- Bare circuit board of a mini quadcopter: outline and drilling.
- Datum: its centre, nose to -y, bearings from +x.
- Four posts at radius 15.3, bearings 68, 158, 248, 338°, for 1.4 mm screws and pegs.
- Twelve lead sockets at radius 15.3, two 0.4 mm pins each, 1.25 apart along the rim. Bearings: 0, 90, 180, 270; 45, 135, 225, 315; 24, 114, 204, 294°.
- Cell socket at (0, 20.5): two 0.8 mm pins, 2 apart in x.
- USB socket: legs of 0.3 mm sheet at (-19.4, ±2.8), 0.7 long, and (-21.6, 0), 1.1 long, all along y.
- Infrared receiver, 4 x 5 mm, surface mounted at (0, -20.4).
- Aerial: 0.6 mm wire at (4.4, 11.6).
- Stops: 1.8 mm posts in the shell, 0.2 mm above the board at (±3.2, 22.6) and (-22.6, ±3.2). They take the push of the cell's plug and the USB plug, which come from below.
- Room: four guard rings of radius 42 round (±43, ±43).
- Every gram shortens the flight. 200,000 a year.

The rings set the outline. On the diagonals they come within 60.8 - 42 = 18.8 mm of the centre, so the main area is a disc of 18 mm radius. Three neighbours lie further out, at 19.4 to 21.6 mm, where the gaps between the rings are. Tabs 10 mm wide reach out to 24 mm there, and their rounded corners still clear the rings by 0.8 mm. A fourth tab would carry nothing, so there is none.

The board is FR4, etched, drilled and routed. I make it 0.8 mm thick to save weight; the posts near its rim support it when the lead plugs are pushed on from above, and the shell's stops hold the tabs of the cell and USB sockets, whose plugs push from below.

Holes follow the pins with a little room for solder: 0.5 mm for the lead sockets, 1.0 for the cell's and 0.8 for the aerial. The USB legs get slots 0.5 mm wide, which hold the socket better against a pulled lead than round holes would. The posts' holes are 1.6 mm. All corners of the tabs are rounded by 1 mm, which the router needs in the inner ones.

CAD program (OpenSCAD, mm):

```openscad
// Flight board.

$fn = 96;

CLEAR_D = 1.6;
BOARD_R = 18;
BOARD_T = 0.8;
BOARD_TAB_W = 10;
BOARD_TAB_END = 24;
BOARD_FILLET = 1;
// bearings
CELL_TAB = 90;
CHARGE_TAB = 180;
RECEIVER_TAB = 270;
RIM_R = 15.3; // sockets and posts stand on this circle
// the screws stand beside the cell, not over it
SCREW_POSTS = [158, 338];
PEG_POSTS = [68, 248];
MOTOR_SOCKETS = [315, 225, 135, 45];
LIGHT_TURN = -21;
LIGHT_SOCKETS = [for (bearing = MOTOR_SOCKETS) bearing + LIGHT_TURN];
EYES = [270, 180, 90, 0];
// PicoBlade, 2 ways
LEAD_PLUG_PITCH = 1.25;
LEAD_PLUG_HOLE = 0.5;
// BT2.0
CELL_PLUG_PITCH = 2.0;
CELL_PLUG_HOLE = 1.0;
CELL_SOCKET_Y = 20.5;
USB_R = 20.5;
USB_LEGS = [[-2.8, 1.075, 1.2], [2.8, 1.075, 1.2], [0, -1.075, 1.6]]; // x, y and length of each leg's slot
USB_SLOT_W = 0.5;
AERIAL_AT = [4.4, 11.6];
AERIAL_HOLE = 0.8;

eps = 0.01;

// A lead's socket stands on the board's rim, its two pins side by side.
module socket_place(angle) {
    rotate(angle) translate([RIM_R, 0]) rotate(90) children();
}

module usb_place() {
    rotate(CHARGE_TAB) translate([USB_R, 0]) rotate(90) children();
}

module pin_holes(pitch, d) {
    for (side = [-1, 1])
        translate([side * pitch / 2, 0]) circle(d = d);
}

module slot(length, width) {
    hull()
        for (side = [-1, 1])
            translate([side * (length - width) / 2, 0]) circle(d = width);
}

module outline() {
    // round the inner corners, then the outer ones
    offset(r = BOARD_FILLET) offset(delta = -BOARD_FILLET)
    offset(r = -BOARD_FILLET) offset(delta = BOARD_FILLET)
    union() {
        circle(BOARD_R, $fn = 360);
        for (a = [CELL_TAB, CHARGE_TAB, RECEIVER_TAB])
            rotate(a)
                translate([0, -BOARD_TAB_W / 2])
                    square([BOARD_TAB_END, BOARD_TAB_W]);
    }
}

module holes() {
    for (a = concat(SCREW_POSTS, PEG_POSTS))
        rotate(a) translate([RIM_R, 0]) circle(d = CLEAR_D);
    for (a = concat(MOTOR_SOCKETS, LIGHT_SOCKETS, EYES))
        socket_place(a) pin_holes(LEAD_PLUG_PITCH, LEAD_PLUG_HOLE);
    translate([0, CELL_SOCKET_Y]) pin_holes(CELL_PLUG_PITCH, CELL_PLUG_HOLE);
    for (leg = USB_LEGS)
        usb_place() translate([leg[0], leg[1]]) slot(leg[2], USB_SLOT_W);
    translate(AERIAL_AT) circle(d = AERIAL_HOLE);
}

module flight_board() {
    difference() {
        linear_extrude(BOARD_T) outline();
        translate([0, 0, -eps]) linear_extrude(BOARD_T + 2 * eps) holes();
    }
}

flight_board();
```
